Each round pane in a load lock's lid is kept in place from above by one of these, 48 a year in all. Measured from the pane's axis and the lid's top, the glass is 120 across in a 121 hole and carries a soft cushion 0.5 thick; the cushion's top lies 2.5 down, level with a flat metal seat that reaches out to 150.4 across, and a rib stands 92 from the axis. An O-ring under the glass pushes it upward, while the air outside presses it down; 100 across must stay clear for viewing, hands and sleeves pass over it with every wafer, and it sees bakes at 100 °C.

The ring has to hold the glass down against its O-ring without straining it. So it bottoms on the metal seat, level with the cushion: tightening the screws harder does not press harder on the pane.

It is turned from 6061-T6, 150 outside to drop into the seat with 0.2 all round, and 100 in the bore, which keeps the full view and covers 10 of the glass's edge. It lies outside the vacuum, so it can be anodised against wear from handling.

Three M4 countersunk screws sit on a 137 circle, where their threads pass 6 outside the hole for the glass. A thickness of 4 sinks their heads and still leaves 1.8 of straight hole below the cones. The ring then stands only 1.5 above the lid, and 1 mm chamfers on its upper edges keep sleeves from catching.

The part in OpenSCAD (millimetres):

```openscad
// Window ring, on the pane's axis. z = 0 is its underside, on the seat 2.5 below the lid's top; z points up.

$fn = 96;

CLEAR = 4.5;       // M4
SUNK_HEAD = 8.96;  // ISO 10642: M4 head
WIDE_EDGE = 1;
WINDOW_CLEAR = 100;
RING_D = 150;
RING_T = 4;
RING_CIRCLE = 137;
eps = 0.01;

module circle_of(diameter, count, start = 0) {
    for (k = [0 : count - 1])
        rotate([0, 0, start + 360 * k / count])
            translate([diameter / 2, 0, 0])
                children();
}

module drill(diameter, depth) {
    translate([0, 0, -depth - eps])
        cylinder(d = diameter, h = depth + 2 * eps);
}

module countersink(depth) {
    head = SUNK_HEAD / 2;
    translate([0, 0, -head])
        cylinder(r1 = 0, r2 = head + eps, h = head + eps);
    drill(CLEAR, depth);
}

// Ring with both top edges chamfered
module chamfered_ring(outside, bore, length, edge) {
    rotate_extrude($fn = 360)
        polygon([
            [bore / 2, 0],
            [outside / 2, 0],
            [outside / 2, length - edge],
            [outside / 2 - edge, length],
            [bore / 2 + edge, length],
            [bore / 2, length - edge]
        ]);
}

difference() {
    chamfered_ring(RING_D, WINDOW_CLEAR, RING_T, WIDE_EDGE);
    translate([0, 0, RING_T])
        circle_of(RING_CIRCLE, 3, 30)
            countersink(RING_T);
}
```
